Water and dust must stay out of a box tube that forms part of a demolition arm, so both of its open ends need closing. The tube is 180 × 200 mm outside, with a 12 mm wall and outer corners of 24 mm radius, and its ends are sawn square. At one end a pivot boss leaves 17.5 mm of room beyond the tube. The closure carries no working load, but it gets hit by rubble and must stay tight for the machine's life. That makes 160 a year.

A plate let into the tube would need fitting to the inner corners. I lay it on the sawn end instead, which sets its depth. Nothing holds it sideways there, so the welder centres it with a rule and tacks it.

It measures 168 × 188 mm, 6 mm smaller than the tube on every side. The 12 mm wall is thus half covered: 6 mm carries the plate, and 6 mm stays free as a ledge for a fillet weld all round. The corners have a radius of 18 mm, which keeps that ledge even round the tube's 24 mm corners.

At 8 mm thick it stands up to rubble and leaves 9.5 mm to the pivot boss. S355 matches a structural tube in welding, and laser cutting needs no tooling. Both ends take the same plate, either way round.

The model, in CadQuery:

```python
"""Tube plug."""

import cadquery as cq

ARM2_SECTION = (180, 200, 12, 24)
PLUG_T = 8

width, height = ARM2_SECTION[:2]
result = (
    cq.Workplane("XY")
    .box(width - 12, height - 12, PLUG_T, centered=(True, True, False))
    .edges("|Z")
    .fillet(18)
)
```
